- Function: carry the waist servo's torque to the large gear of a robot's turntable.
- Datum: the servo's flange; distances run down the shaft.
- Servo shaft: 35 mm in diameter, shoulder at 8, end at 79, a 10 mm key, M8 thread in the end.
- Gear: 108 teeth, module 2.5, 20°, face from 156 to 178, centre distance 170 mm. It is tempered, not hardened.
- Support: a 55 x 80 x 13 ball bearing at 124 to 137, in an 80 mm bore.
- Servo, pinion and bearing go in together from above, through that bore.
- Torque 46 N m at peak, up to 1,345 rpm, both directions, in grease.
- 120 a year.

The centre distance and gear fix 28 teeth. The tip diameter is then 75 mm, which passes the 80 mm bearing bore from above. The teeth run from 154 to 180, 2 mm past the gear at each side, so small height errors don't narrow the contact.

They begin 75 mm beyond the shaft's end, so the pinion is a sleeve 172 mm long with its own bearing seat close above the teeth. Its 54 mm hub lets the bearing slide on from the top.

The 35 mm bore ends at 81, 2 mm past the shaft. There it opens to 44 mm, which leaves a ledge for a washer: the end screw draws the pinion against the shaft's shoulder.

Each pinion tooth meets the gear 3.9 times as often as a gear tooth meets the pinion, so only these teeth are induction-hardened. The 42CrMo4 bar is tempered first, then turned, broached and hobbed. Bore and bearing seat are ground last, from the pitch circle.

The model, in CadQuery:

```python
"""Waist pinion. The servo's flange is at Z = 468 and its shaft points along -Z, so a distance d down the shaft is at Z = 468 - d."""

from math import acos, cos, degrees, pi, radians, sin, tan
import cadquery as cq

LEAD_IN = 0.8
K5 = 0.01


def polar(r, angle):
    return r * cos(radians(angle)), r * sin(radians(angle))


SERVO_SHAFT, SERVO_SHAFT_L, SERVO_SHOULDER, SERVO_KEY = 35, 79, 8, 10  # 180 frame
MODULE = 2.5
PINION_TEETH = 28
BACKLASH = 0.08
GEAR_Z = 290
GEAR_FACE = 22
WAIST_SERVO_SEAT = 468
PINION_BEARING, PINION_BEARING_Z = (55, 80, 13), 331  # 61911


def tooth_gap(teeth, z0, z1):
    """A gap of an involute spur gear of 20 degrees, centred on +X."""
    pitch = MODULE * teeth / 2
    base, root, tip = pitch * cos(radians(20)), pitch - 1.25 * MODULE, pitch + MODULE + 0.5

    def half_gap(r):
        a = acos(min(base / r, 1))
        return degrees((pi * MODULE / 2 + BACKLASH) / (2 * pitch) + tan(a) - a - tan(radians(20)) + radians(20))

    start = max(base + 0.15, root + 0.95)
    radii = [start + (tip - start) * k / 4 for k in range(5)]
    left, right = ([polar(r, s * half_gap(r)) for r in radii] for s in (1, -1))
    foot = half_gap(start) - degrees(0.76 / root)
    bend = foot + degrees(0.45 / root)
    return (
        cq.Workplane("XY", origin=(0, 0, z0))
        .moveTo(*left[0])
        .spline(left[1:], includeCurrent=True)
        .lineTo(*right[-1])
        .spline(right[-2::-1], includeCurrent=True)
        .threePointArc(polar(root + 0.28, -bend), polar(root, -foot))
        .lineTo(*polar(root, foot))
        .threePointArc(polar(root + 0.28, bend), left[0])
        .close()
        .extrude(z1 - z0)
    )


PINION_D = MODULE * (PINION_TEETH + 2)
PINION_TOP, PINION_STEP = WAIST_SERVO_SEAT - SERVO_SHOULDER, WAIST_SERVO_SEAT - SERVO_SHAFT_L - 2
PINION_HUB, PINION_ROOM = 54, 44
PINION_TEETH_Z = (GEAR_Z - 2, GEAR_Z + GEAR_FACE + 2)
PINION_SEAT = (PINION_BEARING_Z, PINION_BEARING_Z + PINION_BEARING[2] + 2)
KEYWAY_TO = SERVO_SHAFT / 2 + 3.3  # DIN 6885

hub_r = PINION_HUB / 2
seat_r = (PINION_BEARING[0] + K5) / 2
collar_r = PINION_BEARING[0] / 2 + 3
bore_r = (SERVO_SHAFT + 0.02) / 2
room_r = PINION_ROOM / 2

outside = [
    (hub_r - LEAD_IN, PINION_TOP),
    (hub_r, PINION_TOP - LEAD_IN),
    (hub_r, PINION_SEAT[1]),
    (seat_r, PINION_SEAT[1] - (seat_r - hub_r)),
    (seat_r, PINION_SEAT[0]),
    (collar_r - LEAD_IN, PINION_SEAT[0]),
    (collar_r, PINION_SEAT[0] - LEAD_IN),
    (collar_r, PINION_TEETH_Z[1]),
    (PINION_D / 2, PINION_TEETH_Z[1]),
    (PINION_D / 2, PINION_TEETH_Z[0]),
]
bore = [
    (room_r + LEAD_IN, PINION_TEETH_Z[0]),
    (room_r, PINION_TEETH_Z[0] + LEAD_IN),
    (room_r, PINION_STEP),
    (bore_r + LEAD_IN, PINION_STEP),
    (bore_r, PINION_STEP + LEAD_IN),
    (bore_r, PINION_TOP - LEAD_IN),
    (bore_r + LEAD_IN, PINION_TOP),
]

pinion = cq.Workplane("XZ").polyline(outside + bore).close().revolve(360, (0, 0, 0), (0, 1, 0))

keyway = (
    cq.Workplane("XY", origin=(0, 0, PINION_STEP - 1))
    .center(KEYWAY_TO / 2, 0)
    .rect(KEYWAY_TO, SERVO_KEY)
    .extrude(PINION_TOP - PINION_STEP + 2)
)
pinion = pinion.cut(keyway)

# a tooth points along +X
gap = tooth_gap(PINION_TEETH, PINION_TEETH_Z[0] - 1, PINION_TEETH_Z[1] + 1)
gaps = [
    gap.rotate((0, 0, 0), (0, 0, 1), 360 * (k + 0.5) / PINION_TEETH).val()
    for k in range(PINION_TEETH)
]
pinion = pinion.cut(cq.Compound.makeCompound(gaps))

result = pinion
```
